When a drone's arms are folded, a plastic fork on each arm receives the neighbouring arm's tube. The fork needs something that holds the tube, so that both arms stay folded until a person pulls them apart.

Datum: this arm's axis, measured outward across the fork.
- Fork: a flat face with two prongs from 148 to 196 mm. Their inner edges lie 36 mm from the centre line, opening to 39 mm; their outer edges lie 49 mm from it. A throat narrows to 12 mm from the centre line at 131 mm.
- Incoming tube: carbon, 60 mm in diameter, crossing the face nearly at right angles. Its centre stops at 164 mm on front arms and 183 mm on rear arms; one part must suit both.
- It must not scratch the tube.
- Trailer vibration, sun, rain and spray.
- Yearly need: 400.

The tube has to be gripped gently at two different depths, so I use two parallel rubber lips. EPDM stands sun and water, and 4 mm sheet can be laser-cut to shape without a mould. The flat piece is glued to the fork's face.

The lips are 58.4 mm apart, so a 60 mm tube squeezes each by 0.8 mm. They run parallel from 148 to 187 mm, which covers both resting places, 164 and 183 mm. From there to 194 mm they open to 70 mm and lead the tube in.

The prongs' inner edges stand 36 to 39 mm from the centre line. The rubber therefore overhangs them by about 7 to 9 mm, and the tube touches only rubber. This free strip can also bend as the tube goes in.

The outer edge stays 2 mm inside the prongs' edge. How hard the arms are to pull apart is to be tested.

The part in FreeCAD (millimetres):

```python
"""Fork liner. On the fork's face: its lips grip the other arm's tube, and keep both arms folded."""

import FreeCAD as App
import Part
from FreeCAD import Vector

TUBE_D = 60
LINER_T, LINER_GAP = 4, TUBE_D - 1.6


def both_y(points):
    """A half outline with its mirror image across y = 0."""
    return [*points, *((x, -y) for x, y in points[::-1] if y)]


points = both_y([(121, 18), (143, 47), (194, 47), (194, 35), (187, LINER_GAP / 2), (148, LINER_GAP / 2), (131, 12)])
profile = Part.makePolygon([Vector(x, y, 0) for x, y in [*points, points[0]]])
liner = Part.Face(profile).extrude(Vector(0, 0, LINER_T))
corners = [e for e in liner.Edges if abs(e.CenterOfMass.z - LINER_T / 2) < 1e-4]
liner = liner.makeFillet(2, corners)

result = liner
Part.show(result)
```
